- Moves the pattern sleeve of a fog nozzle. A screw drive inside a sealed case pushes it out 19 mm and pulls it back.
- Places count from the case's front face, plus outward, with the rod fully out.
- Case: 23.1 mm guide bore, from the face back to −77. It must be sealed against water jets.
- Drive nut: M16 × 1.5 male, 14 mm long, with its shoulder at −48.
- An 8 mm screw runs through the nut and turns without travelling. It carries a 12 mm washer and ends at −29, so it reaches deeper as the rod goes back.
- Yoke: flat top, 12 mm below the rod's axis. A shoulder screw, 5 × 25 mm with an 8 mm head, stands 3 mm deep in it at +61.5. Its head's underside is 10 mm above the axis.
- Force: 800 N, 1.2 kN peak, both ways.
- Grit and spray. 400 a year.

At 23 mm the rod fills its guide, and 48 mm of it stay inside even when it is fully out. It is 115 mm long, turned from 6061 and hard anodised, since it carries grit into its guide.

The rear is bored 39 mm deep and threaded M16 for the nut. With the rod back, the screw reaches 38 mm into it, and the 14.5 mm bore clears the washer.

The O-ring groove lies at −24 to −21 and stays in the guide over the whole stroke. It is the weakest ring, 20 mm over 14.5 mm: 1.2 kN on 149 mm² is 8 MPa.

In front, a 5.1 mm cross hole takes the shoulder screw, with a recess 2 mm deep for its head. The rod has 0.5 mm of play above the yoke and as much under the head. It floats, so a small error between rod and sleeve doesn't jam either. A 5 mm spanner hole in the side holds the rod while the nut is tightened.

CAD program (build123d, mm):

```python
"""Push rod, fully out. Z runs outward along its axis, with the case's front face at z = 180; Y points away from the yoke.
YOKE_TOP, ROD_Y and PIN_HEAD are heights over the nozzle's axis, which lies 50 below the rod's."""

from math import cos, radians, sin, tan
from typing import NamedTuple
from build123d import *

PATTERN_TRAVEL = 19
PITCH = {3: 0.5, 4: 0.7, 5: 0.8, 6: 1.0, 6.35: 0.907, 8: 1.25, 10: 1.5, 12: 1.5, 16: 1.5}
GROOVE_W = 3
GROOVE_DROP = 3
NIPPLE_D = 6.35
YOKE_TOP = 38
SPANNER_D = 5
ROD_Y, ROD_D, ROD = 50, 23, (132, 247)
NUT_D = 16
NUT_L = 14
ROD_SCREW, ROD_SPANNER = 241.5, 238
PIN_D = 5
PIN_L = 25
PIN_SUNK = 3
CUT = Mode.SUBTRACT


def polar(r, angle):
    return r * cos(radians(angle)), r * sin(radians(angle))


def contour(points, side=-1):
    """Corners (diameter, z) or (diameter, z, chamfer) of a turned piece, as (radius, z). side: -1 outside, 1 in a bore."""
    plain, out = [Vector(p[0] / 2, p[1]) for p in points], []
    plain = [plain[0] + Vector(side, 0), *plain, plain[-1] + Vector(side, 0)]
    for k, p in enumerate(points, 1):
        ways = [(plain[k + n] - plain[k]).normalized() * p[2] for n in (-1, 1)] if len(p) > 2 else [Vector()]
        out += [((plain[k] + way).X, (plain[k] + way).Y) for way in ways]
    return out


def outline(points, plane=Plane.XY):
    """A face from corners (x, y), or (x, y, radius) where they are rounded."""
    with BuildSketch() as shape:
        with BuildLine():
            Polyline([p[:2] for p in points], close=True)
        make_face()
        for x, y, radius in (p for p in points if len(p) > 2):
            fillet(shape.vertices().sort_by_distance((x, y, 0))[0], radius)
    face = shape.face()
    return plane * (face if face.normal_at().Z > 0 else -face)


def section(outside, inside=None):
    """Half section of a turned piece. Both contours run from the low end to the high one."""
    inside = contour(inside, 1) if inside else [(0, outside[0][1]), (0, outside[-1][1])]
    points = contour(outside) + inside[::-1]
    return outline([p for k, p in enumerate(points) if p != points[k - 1]], Plane.XZ)


def band(d0, d1, z0, z1):
    return outline([(d0 / 2, z0), (d1 / 2, z0), (d1 / 2, z1), (d0 / 2, z1)], Plane.XZ)


def groove(d, z, drop=GROOVE_DROP):
    """An O-ring's groove or a thread's run-out in a diameter d, from z on."""
    return band(d - drop, d + 1, z, z + GROOVE_W)


class Drilled(NamedTuple):
    """A hole: full diameter to depth, then the drill's point. tap and thread: size and depth of its thread."""
    at: tuple
    along: tuple
    d: float
    depth: float
    tap: float = 0
    thread: float = 0
    point: float = 118

    def placed(self, place):
        start = (place * Pos(self.at)).position
        way = (place * Pos(Vector(self.at) + Vector(self.along))).position - start
        return self._replace(at=tuple(start), along=tuple(way))


def tapped(at, along, size, thread):
    core = 5.5 if size == NIPPLE_D else round(size - PITCH[size] + 0.01, 1)
    return Drilled(at, along, core, thread + 2 * PITCH[size], size, thread)


def drills(holes):
    """What the drills and taps take out."""
    out = []
    for h in holes:
        steps = [(h.tap, -0.5), (h.tap, h.thread), (h.d, h.thread)] if h.tap else [(h.d, -0.5)]
        tip = h.depth + h.d / 2 / tan(radians(h.point / 2))
        shape = section([*steps, (h.d, h.depth), (0, round(tip, 4))])
        out.append(Plane(h.at, z_dir=h.along) * Solid.revolve(shape, 360, Axis.Z))
    return out


def spanner_hole(d, angle, z, depth=3):
    return Drilled((*polar(d / 2, angle), z), (*polar(-1, angle), 0), SPANNER_D, depth)


ROD_SEAL = 156
ROD_OUT = [(ROD_D - 1.6, ROD[0]), (ROD_D, ROD[0] + 0.8), (ROD_D, ROD[1], 0.6)]
ROD_HOLE = tapped((0, 0, ROD[0]), (0, 0, 1), NUT_D, NUT_L + 2.5)._replace(depth=NUT_L + PATTERN_TRAVEL + 6)
PIN_HEAD = YOKE_TOP - PIN_SUNK + PIN_L   # the rod has 0.5 of play under it, and as much over the yoke
ROD_PIN = [Drilled((0, ROD_D / 2, ROD_SCREW), (0, -1, 0), PIN_D + 0.1, ROD_D + 0.5),
           Drilled((0, ROD_D / 2, ROD_SCREW), (0, -1, 0), PIN_D + 3.5, ROD_Y + ROD_D / 2 - PIN_HEAD + 0.5, point=180)]
ROD_SPANNER_HOLE = spanner_hole(ROD_D, 180, ROD_SPANNER)


def way(frame, *along):
    return [round(v, 5) for v in (frame * Pos(*along)).position - frame.position]


with BuildPart() as rod:
    revolve(section(ROD_OUT), Axis.Z)
    revolve(groove(ROD_D, ROD_SEAL), Axis.Z, mode=CUT)
    add(drills([ROD_HOLE, *ROD_PIN, ROD_SPANNER_HOLE]), mode=CUT)

result = rod.part
```
